Two earth wires of 16 mm² are clamped to this part at the foot of a wall-hung motor drive, and it connects them to the heat sink; each lies under an M5 screw and a saddle with two legs, 7 x 1.5 mm and 19 apart, and may be pulled down with 100 N. In mm, with x and h from the drive's middle and d out from the wall, the sink's face lies at d 88 above h -105, with M4 threads at x ±6, h -98, behind an opening 40.6 wide that runs from h -148 to -91. Below the housing, whose bottom wall at h -155 reaches d 105.5, a plastic tray 142 wide at its foot, h -174, has screw bosses at x ±34, h -164, d 106; mains wires are tied here too, and 20,000 a year serve at -10 to 50 °C.

The tray's bosses stand at d 106 and the sink lies at d 88, with the housing's wall between them. One strip of 1.5 mm galvanised steel, stamped and bent, spans this without a joint: a flat plate in the tray, and a 40 wide tongue that passes over the wall, steps back 18 and lies on the sink for 13.5. Two M4 screws press it there. From wire to sink the path is about 84 long, so its resistance is 0.14 x 0.084 / 60 = 0.0002 ohm.

A 100 N pull on a 5 thick wire acts 21 in front of the tongue's middle and bends it with at most 100 x 21 / 15 = 140 MPa.

Sheet of 1.5 holds under two turns of an M5 thread, so the earth screws get clinch nuts in 6.4 holes. Slots of 3 x 7.6 keep the saddles from turning, and two 11 holes take the ties.

CAD program (FreeCAD, mm):

```python
"""Earth plate, drawn lying on its back: X is the drive's x, Y its h and Z its d, from the same origin."""

import math

import FreeCAD as App
import Part
from FreeCAD import Vector

HALF_H = 155
TRAY_H = 20
MID = TRAY_H + HALF_H
STEP_D = 88
PLAY = 0.2
NOTCH_LEAN = 5
FAR = 200
M3_HOLE = 3.4
M4_HOLE = 4.5
CLINCH_HOLE = 6.4
SHEET, BEND_R = 1.5, 1.5
NOTCH_R = 0.8
CLAMP_SPAN = 19
CLAMP_SLOT = (3, 7.6)
TRAY_X = 72.2
TRAY_RIM = 1.2
TRAY_GAP = 1
EARTH_D, EARTH_H, EARTH_TOP, EARTH_R, TIE_X, TIE_HOLE = 106, -164, -HALF_H - 1, 1, 62.7, 11
TIES = [(-TIE_X, EARTH_H), (TIE_X, EARTH_H)]
TONGUE_W = 40
TONGUE_H = (-147.5, -91.5)
EARTH_SCREWS, TRAY_SCREWS, BOND_SCREWS = ([(-x, h), (x, h)] for x, h in ((18, EARTH_H), (34, EARTH_H), (6, -98)))
CLAMP_SLOTS = [(x + side * CLAMP_SPAN / 2, h) for x, h in EARTH_SCREWS for side in (-1, 1)]


def about(middle, size):
    return middle - size / 2, middle + size / 2


def pad(xs, ys, zs, r):
    """A rectangle with rounded corners, from zs[0] to zs[1]."""
    box = Part.makeBox(xs[1] - xs[0], ys[1] - ys[0], zs[1] - zs[0], Vector(xs[0], ys[0], zs[0]))
    return box.makeFillet(r, [e for e in box.Edges if e.BoundBox.ZLength > (zs[1] - zs[0]) / 2])


def pegs(places, diameter, zs):
    """Cylinders from zs[0] to zs[1]."""
    return [Part.makeCylinder(diameter / 2, zs[1] - zs[0], Vector(x, y, zs[0])) for x, y in places]


def tray_corners(inset, top):
    """The foot and head of the earth tray's right side, which leans outward by 5 degrees toward the top."""
    foot, low = TRAY_X - inset, inset - MID
    return (foot, low), (foot + (top - low) * math.tan(math.radians(NOTCH_LEAN)), top)


def polygon(points):
    return Part.Face(Part.makePolygon(points + points[:1]))


def tray_outline(inset, top, d):
    (foot, low), (head, _) = tray_corners(inset, top)
    return polygon([Vector(-foot, low, d), Vector(foot, low, d), Vector(head, top, d), Vector(-head, top, d)])


knee, end = TONGUE_H
plate = tray_outline(TRAY_RIM + TRAY_GAP, EARTH_TOP, EARTH_D).extrude(Vector(0, 0, SHEET))

# tongue to the heat sink
outer, inner = [(knee + SHEET, EARTH_D + SHEET), (knee, STEP_D)], [(knee + SHEET, STEP_D + SHEET), (knee, EARTH_D)]
side = [(EARTH_TOP, EARTH_D), (EARTH_TOP, EARTH_D + SHEET), outer[0], inner[0], (end, STEP_D + SHEET), (end, STEP_D), outer[1], inner[1]]
tongue = polygon([Vector(-TONGUE_W / 2, y, z) for y, z in side]).extrude(Vector(TONGUE_W, 0, 0))
for corners, radius in ((outer, BEND_R + SHEET), (inner, BEND_R)):
    bends = [e for e in tongue.Edges if any(e.CenterOfMass.isEqual(Vector(0, y, z), 0.001) for y, z in corners)]
    tongue = tongue.makeFillet(radius, bends)

part = plate.fuse(tongue).removeSplitter()
upright = [e for e in part.Edges if e.BoundBox.ZLength > SHEET / 2 and e.CenterOfMass.y < EARTH_TOP + PLAY]
part = part.makeFillet(EARTH_R, upright)

cuts = []
for places, diameter in ((TIES, TIE_HOLE), (EARTH_SCREWS, CLINCH_HOLE), (TRAY_SCREWS, M3_HOLE), (BOND_SCREWS, M4_HOLE)):
    cuts += pegs(places, diameter, (STEP_D - 1, FAR))
for x, h in CLAMP_SLOTS:
    cuts.append(pad(about(x, CLAMP_SLOT[0]), about(h, CLAMP_SLOT[1]), (EARTH_D - 1, FAR), NOTCH_R))

result = part.cut(cuts).removeSplitter()
Part.show(result)
```
